Please design the long upright wall of a router's cross base. The same piece serves at the front and at the rear, so we need 24 a year.

Heights are from the floor, and x is from the machine's middle. A deck 4,280 mm long rests on the wall, with its underside at 380 mm. Foot bars, with their undersides at 45 mm, are welded to its outer face. Ribs 12 mm thick meet its inner face at x = ±700, ±1,790 and ±2,070 mm. Transport brackets need M16 bolts at x = ±1,880 mm, at heights of 111 and 279 mm.

A column at x = ±1,930 mm puts up to 7 kN on one wall. The nearest levelling bolt is at ±1,740 mm. Nothing may hang lower than 40 mm. The base is painted and stands in a dusty hall.

The wall has to fill the height between foot bars and deck, and carry the column's load 190 mm inward to the levelling bolt.

I make it a flat S235 plate, laser-cut, 4,280 x 335 x 12 mm. The height is 380 - 45 mm, so its lower edge is flush with the foot bars. Bending at the bolt gives 7,000 x 190 / (12 x 335² / 6) = 5.9 MPa, so strength doesn't set the thickness. At 12 mm it matches the ribs, which suits the fillet welds between them.

Four 18 mm holes take the M16 transport bolts. They sit 66 and 234 mm above the lower edge. They are symmetrical about the middle, so one cut piece serves both sides of the base. There are no bends and no machined faces: the seats that need accuracy are on other pieces.

The part in build123d (millimetres):

```python
"""Base wall, drawn lying flat: x is from the machine's middle, y points up, and y = 0 is 212.5 mm above the floor."""

from build123d import *

ON = (Align.CENTER, Align.CENTER, Align.MIN)


def grid(xs, ys):
    return [(x, y) for x in xs for y in ys]


def pair(half, middle=0):
    return (middle - half, middle + half)


PLATE = 12
THICK = 20
DECK_Z, BED_Z = 400, 45
WALL_H = DECK_Z - THICK - BED_Z
WALL_Z = BED_Z + WALL_H / 2
BASE_L = 4280


def holes(d, spots=((0, 0),)):
    with Locations(*spots):
        Hole(d / 2)


with BuildPart() as wall:
    Box(BASE_L, WALL_H, PLATE, align=ON)
    holes(18, grid(pair(1880), (111 - WALL_Z, 279 - WALL_Z)))  # for the transport brackets

result = wall.part
```
